- The fixed half of a knuckle in a robotic hand; finger and thumb use the same piece. 1,000 a year.
- Datum: the hinge axis, with "behind" meaning the back of the hand.
- The finger's two cheeks have inner faces 9.5 mm apart. They hold a 2 mm hinge pin tight, and the finger turns through 70°.
- A coupling link, 2 mm thick, pivots on a second 2 mm pin, 6 mm behind the hinge and 1 above it. It runs up into the finger.
- The hand offers a lug 9 mm wide, whose top lies 4.3 mm below the hinge. Its front face is 2 mm behind the hinge, with two 1.6 mm pilot holes at ±2.2 mm, 7 below the hinge. The deck lies 10 mm below the hinge.
- With the servo stalled in a closed fist, the link pulls with about 100 N.
- Open joint, dry room; the finger must come off with a screwdriver.

The piece has to carry two pins precisely and bolt to a small lug. It is printed in nylon powder, and its pin holes are reamed, since play here is magnified at the fingertip.

It is 9 mm wide, which leaves 0.25 mm beside each cheek. The hinge hole is reamed to 2.03 mm, so the pin turns in it. The link's anchor hole is 1.99 mm and grips its pin. Holes printed in nylon powder vary by about 0.2 mm either way: one drawn only 0.01 mm under its reamer can come out 0.19 mm over it, is never cleaned up, and its pin is loose. So both are drawn at 1.7 mm, and come out at 1.5 to 1.9 mm. A 1.9 mm drill evens them out, and leaves the reamers 0.13 mm at the hinge and 0.09 mm at the anchor.

A 2.5 mm slot, open at the top, takes the link with 0.25 mm on each side. The anchor pin is 8 mm long and, between its end chamfers, bears on 4.9 mm of the nylon left: 100 / (2 × 4.9) = 10 MPa.

In side view, a 4.5 mm radius round the hinge blends into a 3 mm radius round the anchor. A foot reaches down to the deck in front of the lug, and two thread-forming screws pass through it from the palm side.

The model, in build123d:

```python
"""Knuckle mount."""

import math
from build123d import *

PIN_HOLE = 1.7  # both pin holes as printed, before they are drilled to 1.9 and reamed
GAP = 0.25  # on each side of the link
SMALL_LEAD_IN = 0.45  # reaming leaves about 0.3 of it
CLEAR = {2: 2.3, 3: 3.4}  # clearance holes by thread
FINGER_WIDTH = 16.5
MOUNT_WIDTH, MOUNT_HEIGHT, MOUNT_RADIUS, ANCHOR_BOSS, MOUNT_SLOT_Z = 9, 10, 4.5, 3, -4.5
MOUNT_SCREWS, MOUNT_SCREW_Z = (-2.2, 2.2), -7
MOUNT_LUG = (-7.7, -2)  # from and to, in y
LINK_THICKNESS = 2
KNUCKLE_ANCHOR = (-6, 1)
LINK_SLOT = LINK_THICKNESS + 2 * GAP
LOW = (Align.CENTER, Align.CENTER, Align.MIN)
X = Vector(1, 0, 0)
Y = Vector(0, 1, 0)


def turned(point, flexion):
    """A point turned toward the palm about its joint."""
    c, s = math.cos(math.radians(flexion)), math.sin(math.radians(flexion))
    return (point[0] * c + point[1] * s, point[1] * c - point[0] * s)


def heading(start, end):
    """Degrees from +z toward +y."""
    return math.degrees(math.atan2(end[0] - start[0], end[1] - start[1]))


def facing(point, way):
    """The place whose z axis points that way."""
    return Plane(Vector(point), z_dir=Vector(way)).location


def block(x, y, z, mode=Mode.ADD):
    """A box between three pairs of limits."""
    with Locations((sum(x) / 2, sum(y) / 2, sum(z) / 2)):
        Box(abs(x[1] - x[0]), abs(y[1] - y[0]), abs(z[1] - z[0]), mode=mode)


def about(middle, size):
    return (middle - size / 2, middle + size / 2)


def bore(mouth, way, diameter, depth, lead_in=0.0):
    """A flat-bottomed hole from its mouth inward."""
    with Locations(facing(mouth, way)):
        Cylinder(diameter / 2, depth, align=LOW, mode=Mode.SUBTRACT)
        if lead_in:
            Cone(diameter / 2 + lead_in, diameter / 2, lead_in, align=LOW, mode=Mode.SUBTRACT)


def cross_hole(point, diameter, width=2 * FINGER_WIDTH, lead_in=SMALL_LEAD_IN):
    """A hole right through a finger piece, along its hinges, with a lead-in at each end of that width."""
    for s in (-1, 1):
        bore((s * width / 2, *point), X * -s, diameter, width / 2, lead_in)


def tangent_hull(a, radius_a, b, radius_b):
    """Two circles and the web between their common tangents."""
    along = heading(a, b)
    spread = math.degrees(math.acos((radius_a - radius_b) / math.dist(a, b)))
    touching = ((a, radius_a, 1), (b, radius_b, 1), (b, radius_b, -1), (a, radius_a, -1))
    corners = [Vector(c) + Vector(turned((0, r), along + s * spread)) for c, r, s in touching]
    with BuildSketch() as hull:
        with BuildLine():
            Line(corners[0], corners[1])
            ThreePointArc(corners[1], Vector(b) + Vector(turned((0, radius_b), along)), corners[2])
            Line(corners[2], corners[3])
            ThreePointArc(corners[3], Vector(a) - Vector(turned((0, radius_a), along)), corners[0])
        make_face()
    return hull.sketch


def slab(sketch, plane, span, mode=Mode.ADD):
    """A sketch on a plane, extruded between two heights above that plane."""
    extrude(plane.offset(min(span)) * sketch, abs(span[1] - span[0]), dir=plane.z_dir, mode=mode)


with BuildPart() as mount:
    slab(tangent_hull((0, 0), MOUNT_RADIUS, KNUCKLE_ANCHOR, ANCHOR_BOSS), Plane.YZ, about(0, MOUNT_WIDTH))
    block(about(0, MOUNT_WIDTH), (MOUNT_LUG[1], MOUNT_RADIUS), (-MOUNT_HEIGHT, 0))
    block(about(0, LINK_SLOT), about(0, 3 * MOUNT_WIDTH), (MOUNT_SLOT_Z, MOUNT_WIDTH), Mode.SUBTRACT)
    cross_hole((0, 0), PIN_HOLE, MOUNT_WIDTH)  # reamed to 2.03: the pin turns
    cross_hole(KNUCKLE_ANCHOR, PIN_HOLE, MOUNT_WIDTH)  # reamed to 1.99: it grips the pin
    for x in MOUNT_SCREWS:
        bore((x, MOUNT_RADIUS, MOUNT_SCREW_Z), -Y, CLEAR[2], MOUNT_WIDTH)

result = mount.part
```
